Please design the worm that sits on the motor shaft of a gate ram. It drives a bought bronze wheel: module 1, 40 teeth, right hand, throated for a 16 mm single-start worm, centre distance 28 mm.

Measured from the motor's mounting face, the shaft is 10 mm across up to 13.5 mm, then 8 mm to its end at 34.5 mm. It has a 3 mm cross hole at 9.5 mm. The wheel's axis crosses the shaft's at 26.5 mm, 28 mm away. The motor's pilot stands 2.5 mm proud. The worm goes into the case on the motor, through the pilot's 22 mm hole, so nothing may reach outside a 21 mm circle. Past 14 mm the wheel and the case's wall leave room for an 18 mm circle only, and nothing may reach beyond 35 mm.

It turns at 3,200 rpm both ways in EP2 grease, with up to 0.55 Nm and 405 N along the shaft. With the motor off, the wheel must not drive it back. We need 4,000 a year.

At 3,200 rpm the 16 mm pitch circle rubs at 2.7 m/s on bronze, so the thread must be hard and smooth. The worm is turned and threaded in 16MnCr5, case-hardened, and ground in both bores in one holding so that it runs true.

One start on 16 mm gives a lead angle of 3.6°, which locks down to a friction of about 0.06.

The bore follows the shaft's step. Under the thread it is 8 mm, leaving 2.75 mm below the 13.5 mm root; a 10 mm bore would leave 1.75 mm. Thrust towards the motor lands on the step. The other way it goes through a 3 mm pin across the 15 mm hub: 405 N over two shear planes is 29 MPa. The hole is made 2.98 mm, so the pin stays tight.

A 13 mm neck, just under the root diameter, lets the threading tool run out. The thread is 17 mm long and spans the crossing with the wheel's axis.

The part in build123d (millimetres):

```python
"""Worm. Its hub is pinned to the full diameter of the motor's shaft, and its thread sits on the shaft's thinner end.

Z counts from the hub's end, 4.5 mm from the motor's mounting face, and points away from the motor.
"""

import math
from build123d import *

MODULE = 1
STARTS = 1
PRESSURE_ANGLE = 20
WORM_PITCH_D = 16
WORM_L = 30
WORM_GAP = 0.7
WORM_BORE = 8
WORM_HUB_D = 15
WORM_HUB_L = 10
WORM_PIN_D = 3
WORM_PIN_AT = 5
WORM_SEAT_L, WORM_NECK_D, WORM_THREAD_AT = 9, 13, 13
MOTOR_SHAFT = 10
PIN_GRIP = 0.02
EDGE = 0.5
WORM_D, WORM_ROOT, WORM_LEAD = WORM_PITCH_D + 2 * MODULE, WORM_PITCH_D - 2.5 * MODULE, STARTS * math.pi * MODULE


def slope(degrees):
    return math.tan(math.radians(degrees))


def turned(outline):
    """The solid of revolution about Z with this outline of (diameter, z) corners."""
    with BuildPart() as part:
        with BuildSketch(Plane.XZ):
            Polygon(*[(d / 2, z) for d, z in outline], align=None)
        revolve(axis=Axis.Z)
    return part.part


def land(d, z0, z1, start=EDGE, end=EDGE):
    """Corners of one diameter from z0 to z1, with a chamfer at either end; a bore's chamfers are negative."""
    return [(d - 2 * start, z0)] * bool(start) + [(d, z0 + abs(start)), (d, z1 - abs(end))] + [(d - 2 * end, z1)] * bool(end)


WORM_HUB = land(WORM_HUB_D, 0, WORM_HUB_L, 0.3, 0)
WORM_OUTLINE = land(WORM_NECK_D, WORM_HUB_L, WORM_THREAD_AT, 0, 0) + land(WORM_D, WORM_THREAD_AT, WORM_L, 1, 1)
WORM_INSIDE = land(MOTOR_SHAFT, 0, WORM_SEAT_L, -0.3, 0) + land(WORM_BORE, WORM_SEAT_L, WORM_L, -0.3, -0.3)


def thread_groove(root_d, crest_d, gap, flank, lead):
    """One right-handed turn of a straight-sided groove, gap wide at its root, that starts on +X."""
    root, rim = root_d / 2, crest_d / 2 + math.copysign(0.5, crest_d - root_d)
    mouth = gap / 2 + abs(rim - root) * slope(flank)
    with BuildPart() as groove:
        with BuildLine():
            Helix(lead, lead, root)
        with BuildSketch(Plane.XZ):
            Polygon((root, -gap / 2), (rim, -mouth), (rim, mouth), (root, gap / 2), align=None)
        sweep(is_frenet=True)
    return groove.part


groove = thread_groove(WORM_ROOT, WORM_D, WORM_GAP, PRESSURE_ANGLE, WORM_LEAD)
with BuildPart() as worm:
    add(Rot(0, 0, 45) * turned([(0, WORM_HUB_L)] + WORM_OUTLINE + [(0, WORM_L)]))
    for turn in range(math.ceil(WORM_L * STARTS / WORM_LEAD) + 1):
        add(Pos(0, 0, turn * WORM_LEAD / STARTS) * groove, mode=Mode.SUBTRACT)
    add(Rot(0, 0, 45) * turned([(0, 0)] + WORM_HUB + [(0, WORM_HUB_L)]))
    add(Rot(0, 0, 45) * turned([(0, 0)] + WORM_INSIDE + [(0, WORM_L)]), mode=Mode.SUBTRACT)
    with Locations(Pos(0, 0, WORM_PIN_AT) * Rot(0, 90, 0)):
        Cylinder((WORM_PIN_D - PIN_GRIP) / 2, WORM_D, mode=Mode.SUBTRACT)

result = worm.part
```
